- Closes the upturned end of a float on a small pond boat, for good and watertight.
- The float ends in a PVC drain pipe, 60 mm outside with a 1.3 mm wall, cut square. Rigid foam fills it flush with its end.
- Measured back from the pipe's end, 37 mm of pipe stands free; then a 66 mm fitting begins.
- The boat weighs 7 kg and may bump a concrete bank at 0.5 m/s, cap first.
- Lives in sun, rain and pond water.
- The farmer should be able to spot the ends from the bank, even after years of scuffing.
- 20 a year.

The joint has to seal for good on PVC pipe, so the cap is PVC too and is solvent cemented. At 20 a year it is turned from bar. Orange bar keeps its colour when scratched, which paint would not.

The socket is 60.2 mm across and 17 mm deep, with a 0.5 mm chamfer at its mouth. That leaves 20 mm of pipe showing before the fitting. Beyond the socket the bore narrows to 50 mm, and this shoulder stops the pipe's end.

Outside it is 66 mm, level with the fitting, with a wall of 2.9 mm round most of the socket. A bump of 7 kg at 0.5 m/s carries 0.9 J, so the outer edge has a 9 mm radius that glances off a wall. The end is 4.5 mm thick, or 2.5 mm under a shallow 16 mm dimple.

The model, in FreeCAD:

```python
"""End cap. z = 0 is its mouth, and the pipe's end stops at z = 17."""

import FreeCAD as App
import Part
from FreeCAD import Vector

PIPE_D = 60
CEMENT = 0.2  # play of a cemented socket
CAP_D, CAP_H, CAP_EDGE, CAP_DIMPLE = 66, 24, 9, (16, 2)
CAP_SOCKET, CAP_HOLLOW_D, CAP_HOLLOW_Z = 17, 50, 19.5  # it is cemented over the pipe's end
LEAD_IN = 0.5


def rod(d, z0, z1):
    """A cylinder from z0 to z1."""
    return Part.makeCylinder(d / 2, z1 - z0, Vector(0, 0, z0))


def lead_in(d, z, way):
    """A chamfer in the mouth of a bore that opens up (1) or down (-1) at z."""
    return Part.makeCone(d / 2 + LEAD_IN, d / 2 - LEAD_IN, 2 * LEAD_IN,
                         Vector(0, 0, z), Vector(0, 0, -way))


part = rod(CAP_D, 0, CAP_H)
top_edges = [e for e in part.Edges if abs(e.CenterOfMass.z - CAP_H) < 1e-4]
part = part.makeFillet(CAP_EDGE, top_edges)
part = part.cut(rod(PIPE_D + CEMENT, 0, CAP_SOCKET))
part = part.cut(lead_in(PIPE_D + CEMENT, 0, -1))
part = part.cut(rod(CAP_HOLLOW_D, 0, CAP_HOLLOW_Z))
part = part.cut(rod(CAP_DIMPLE[0], CAP_H - CAP_DIMPLE[1], CAP_H))

result = part.removeSplitter()
Part.show(result)
```
